A drone's camera tilts between a motor on one side and a free bearing on the other; this part holds that 5 x 11 x 5 mm bearing. It stands on a flat bracket face, and the camera's flat side turns 12 mm away. Along the tilt axis from the bracket's face, the bearing lies between 2.5 and 7.5 mm, on a 5 mm stud from the camera. The stud's head, 8.4 mm across and 3.4 mm high, is on the bracket's side: it starts 2 mm inside the bracket's face and runs on into a 9.5 mm hole in the bracket. Three M2 screws come through the bracket on an 18 mm circle, with 0.25 mm of play to line it up, and a 2 mm pin, 10.5 mm from the axis and opposite one screw, must reach from here into a groove in the camera. Loads stay under 10 N; one per aircraft makes 300 a year.

The bearing's seat and its shoulder must share one axis, so the housing is turned and bored in one chucking from 6061-T6 bar.

It is 25 mm across and 11.5 mm long, which leaves 0.5 mm to the turning camera. The 11 mm seat is bored 7.5 mm deep from the bracket's side, with a light press on the bearing's outer ring. It ends on a shoulder with a 9 mm opening toward the camera. The bearing goes in from the bracket's side, and the stud's head has room behind it, partly in the bore and partly in the bracket's hole.

Three M2 threads, 4.5 mm deep, lie midway in the wall, with about 2.5 mm of metal on either side. The stop pin's hole runs right through and is reamed in a jig for a press fit, so that the pin stands firm where it reaches the camera's groove. With loads under 10 N, the fixings decide the wall, not strength.

The part in FreeCAD (millimetres):

```python
"""Idler housing."""

import math
import FreeCAD as App
import Part
from FreeCAD import Vector

PITCH = {2: 0.4, 2.5: 0.45, 3: 0.5, 4: 0.7}
LEAD_IN = 0.4
PRESS, RING_FIT = 0.02, 0.015  # interference of ground pins in reamed holes, and of a bearing's outer ring (N7)
GM_D = 25
GM_H = 12
GM_BASE_PCD = 18
GM_THREAD = 4.5
BALL_FLAT = 21
YOKE_X = BALL_FLAT + GM_H
STOP_PIN_D = 2
TILT_STOP_Y = 10.5
IDLER_D = 11
IDLER_X = -25.5
UP = Vector(0, 0, 1)


def polar(radius, degrees):
    return radius * math.cos(math.radians(degrees)), radius * math.sin(math.radians(degrees))


def ring_of(radius, count, start=0):
    return [polar(radius, start + 360 * k / count) for k in range(count)]


def hole(at, along, diameter, depth):
    return Part.makeCylinder(diameter / 2, depth, at, along)


def tapped(at, along, size, depth):
    """A blind thread, with its core hole three pitches deeper."""
    thread = hole(at, along, size, depth)
    core = hole(at, along, size - PITCH[size], depth + 3 * PITCH[size])
    return thread.fuse(core)


def lathed(*points):
    """A solid about z from points (radius, height)."""
    profile = [Vector(r, 0, z) for r, z in points]
    face = Part.Face(Part.makePolygon(profile + profile[:1]))
    return face.revolve(Vector(0, 0, 0), UP, 360)


GM_BASE_HOLES = ring_of(GM_BASE_PCD / 2, 3, 90)
IDLER_L, IDLER_SEAT, IDLER_SEAT_R = GM_H - 0.5, YOKE_X + IDLER_X, (IDLER_D - RING_FIT) / 2
IDLER_INSIDE = [(IDLER_SEAT_R + LEAD_IN, 0), (IDLER_SEAT_R, LEAD_IN), (IDLER_SEAT_R, IDLER_SEAT), (IDLER_D / 2 - 1, IDLER_SEAT), (IDLER_D / 2 - 1, IDLER_L)]

housing = lathed(*IDLER_INSIDE, (GM_D / 2 - 0.5, IDLER_L), (GM_D / 2, IDLER_L - 0.5), (GM_D / 2, 0))
for x, y in GM_BASE_HOLES:
    housing = housing.cut(tapped(Vector(x, y, 0), UP, 2, GM_THREAD))
housing = housing.cut(hole(Vector(0, -TILT_STOP_Y, 0), UP, STOP_PIN_D - PRESS, IDLER_L))

result = housing.removeSplitter()
Part.show(result)
```
